This beam closes the front of a wafer sorter's base and carries the front ends of two robot bearers. Measure x from the cabinet's middle, y back from its front face, z from the floor.

- Posts: inner faces 920 mm apart, each with two M8 clearance holes at y 22.5, z 82.5 and 127.5.
- Bearers: they butt on from behind at y 45, z 100 to 150, centred on x -72 and 142. Each end has two M8 threads 17.5 apart, at z 127.5. Half of the 45 kg robot rests here.
- Cover: it stands at z 150. Its lip, y 12 to 14, hangs 8 down over nearly the full width. It tilts out 12° about y 4, z 154, and must stop there.
- Drawer bolt: 6 mm, drops to z 145.5 at x 141, y 22.5. The drawer passes at z 154.

Surfaces are wiped with alcohol and water. We need 40 a year.

The sill joins two posts, holds two bearers and locates a cover and a bolt. It is a 6063-T6 extrusion of 45 x 90, sawn to 920 and anodised, so its ends need only threads in the profile's cores.

The bearers' screws enter from the front through 14 mm bores and clamp the last 7 mm of metal. They lie in a web 16 thick; with one of 8, the 13 mm heads would hang partly over the hollow. The robot's share is 45 x 9.81/2 = 221 N, spread over four M8 screws.

A groove 6 wide and 9 deep takes the cover's lip, with 1 mm free below it. Its back wall stops the tilt at 12°. The profile's wall is only 3 thick, so the upright web is widened toward the front to surround the groove with metal.

The bolt enters 4.5 mm into a blind hole of 6.6, 6 deep.

The model, in CadQuery:

```python
"""Service sill."""

import cadquery as cq

PITCH = {2.5: 0.45, 3: 0.5, 4: 0.7, 5: 0.8, 6: 1, 8: 1.25, 12: 1.75, 16: 2}
CLEARANCE_D = {2.5: 2.9, 3: 3.4, 4: 4.5, 5: 5.5, 6: 6.6, 8: 9}
HEAD_D = {2.5: 4.5, 3: 5.5, 4: 7, 5: 8.5, 6: 10, 8: 13}


def about(half, middle=0):
    return middle - half, middle + half


def mid(span):
    return (span[0] + span[1]) / 2


WIDTH = 1100
CELL, PROFILE_WALL, HEAVY_WEB, PROFILE_R, VOID_R, CORE_D = 45, 3, 16, 2, 1, 6.8  # inside of the profile
SIDE_X = WIDTH / 2
INNER_X = SIDE_X - 2 * CELL
NEAR_Y = CELL / 2
SILL_Z = (60, 150)
BEARER_X = (-72, 142)
BEARER_SCREW_GAP = 17.5
JOINT_FLOOR = 7
SCREW_D, SCREW_LENGTH = 8, 25

BEARER_ENDS = [(x, SILL_Z[1] - CELL / 2) for middle in BEARER_X for x in about(BEARER_SCREW_GAP / 2, middle)]
BAY_LIP = 8
SILL_GROOVE_Y, SILL_GROOVE_DEPTH, SILL_RIB = about(3, 13.3), BAY_LIP + 1, 15  # its back wall stops the tilt
DRAWER_LATCH_X = 141
BOLT_D = 6
BOLT_LIFT = 6

length = 2 * INNER_X
w, h = CELL, SILL_Z[1] - SILL_Z[0]
section = cq.Workplane("YZ", origin=(-INNER_X, NEAR_Y, mid(SILL_Z)))

# A closed extrusion: a cored hub in each cell, and webs on the grid lines, which take the screws; the rib widens the upright web to one side
webs = section.rarray(CELL, CELL, 1, 2).rect(CELL, HEAVY_WEB).extrude(length)
upright = section.center(mid((-SILL_RIB, HEAVY_WEB / 2)), 0).rect(SILL_RIB + HEAVY_WEB / 2, h).extrude(length)
voids = (
    section.rect(w - 2 * PROFILE_WALL, h - 2 * PROFILE_WALL)
    .extrude(length)
    .cut(webs)
    .cut(upright)
    .edges("|X")
    .fillet(VOID_R)
)
cores = section.rarray(CELL, CELL, 1, 2).circle(CORE_D / 2).extrude(length)
sill = section.rect(w, h).extrude(length).edges("|X").fillet(PROFILE_R).cut(voids).cut(cores)

# Tapped holes: the thread runs 1.5 pitches past the screw's tip
thread_depth = SCREW_LENGTH - JOINT_FLOOR + 1.5 * PITCH[SCREW_D]
threads = section.rarray(CELL, CELL, 1, 2).circle(SCREW_D / 2).extrude(thread_depth)
sill = sill.cut(threads).cut(threads.mirror("YZ"))

# Through the sill into the ends of the bearers
sill = (
    sill.copyWorkplane(cq.Workplane("XZ"))
    .pushPoints(BEARER_ENDS)
    .cboreHole(CLEARANCE_D[SCREW_D], HEAD_D[SCREW_D] + 1, CELL - JOINT_FLOOR)
)

# Drawer latch bolt
sill = (
    sill.copyWorkplane(cq.Workplane("XY", origin=(DRAWER_LATCH_X, NEAR_Y, SILL_Z[1])))
    .hole(CLEARANCE_D[BOLT_D], BOLT_LIFT)
)

groove = cq.Workplane("XY").box(
    length, SILL_GROOVE_Y[1] - SILL_GROOVE_Y[0], SILL_GROOVE_DEPTH
).translate((0, mid(SILL_GROOVE_Y), SILL_Z[1] - SILL_GROOVE_DEPTH / 2))

result = sill.cut(groove)
```
